Behind the right rear post of a hospital delivery robot, right as seen from its front, a swivel castor needs a bracket that ties it to the post. Measured from the castor's stem axis at its seat, the post's flat rear face lies 30 mm ahead, the post is 30 mm wide and centred 38 mm outboard, and it has 6.1 mm cross holes running fore and aft at 35 and 80 mm above the seat. The castor has an M12 stem 25 mm long and a seat 36 mm across, its wheel touches the floor 24 mm off the stem axis in any direction, and on a ramp with a twisted floor it may carry 530 N; nothing may hang below the seat within 65 mm of the stem, floors are mopped daily, and 200 are needed a year.

At worst the wheel stands straight behind the stem, so 530 N acts 51.5 mm from the middle of an upright plate on the post: 27 N m. In 5 mm plate 73 mm wide, less the lower bolt's hole, that gives about 98 MPa, which S355 carries with a margin of more than three.

One laser-cut blank with one bend makes both the upright and the foot. The inside radius is 8 mm, and the M12 lock nut still sits on flat metal. The foot's underside is the castor's seat, so nothing reaches into the wheel's swing.

The plate is wide at the bottom to reach from the post to the stem, and tapers at 45 degrees to the post's 30 mm at the top. Two 6.4 mm holes take M6 bolts through the post, and a 12.5 mm hole takes the stem. The foot's outer rear corner is cut by 28 mm. Zinc plating protects it from mop water.

CAD program (CadQuery, mm):

```python
"""Right castor bracket, as seen from the robot's front.

The origin lies on the floor at the robot's middle; x runs outboard, y to the rear and z up.
The stem's axis meets the castor's seat at (136, 200, 100).
"""

import cadquery as cq

CASTOR_X = 136
CASTOR_Y = 200
CASTOR_H = 100
POST = 30
POST_X = 174
POST_Y = 155
CASTOR_BRACKET_T, CASTOR_BRACKET_BEND, CASTOR_BOLT_Z = 5, 8, (135, 180)
REAR = POST_Y + POST / 2  # rear face of the posts


def make_right_castor_bracket():
    """Bolted through a rear post; the castor's stem goes up through its foot."""
    inner, outer, top, end = CASTOR_X - 20, POST_X + POST / 2, CASTOR_BOLT_Z[1] + 14, CASTOR_Y + 20
    middle = (inner + outer) / 2
    bend_inside = (middle, REAR + CASTOR_BRACKET_T, CASTOR_H + CASTOR_BRACKET_T)
    bend_outside = (middle, REAR, CASTOR_H)
    return (
        cq.Workplane("YZ", origin=(inner, 0, 0))
        .polyline([
            (REAR, top),
            (REAR, CASTOR_H),
            (end, CASTOR_H),
            (end, CASTOR_H + CASTOR_BRACKET_T),
            (REAR + CASTOR_BRACKET_T, CASTOR_H + CASTOR_BRACKET_T),
            (REAR + CASTOR_BRACKET_T, top),
        ])
        .close()
        .extrude(outer - inner)
        .edges(cq.selectors.NearestToPointSelector(bend_inside))
        .fillet(CASTOR_BRACKET_BEND)
        .edges(cq.selectors.NearestToPointSelector(bend_outside))
        .fillet(CASTOR_BRACKET_BEND + CASTOR_BRACKET_T)
        .edges("|Y and >Z and <X")
        .chamfer(outer - inner - POST)
        .edges("|Z and >Y and >X")
        .chamfer(28)
        .copyWorkplane(cq.Workplane("XZ", origin=(0, REAR, 0)))
        .pushPoints([(POST_X, z) for z in CASTOR_BOLT_Z])
        .circle(6.4 / 2)
        .cutBlind(-CASTOR_BRACKET_T)
        .copyWorkplane(cq.Workplane("XY", origin=(CASTOR_X, CASTOR_Y, CASTOR_H)))
        .circle(12.5 / 2)
        .cutBlind(CASTOR_BRACKET_T)
    )


result = make_right_castor_bracket()
```
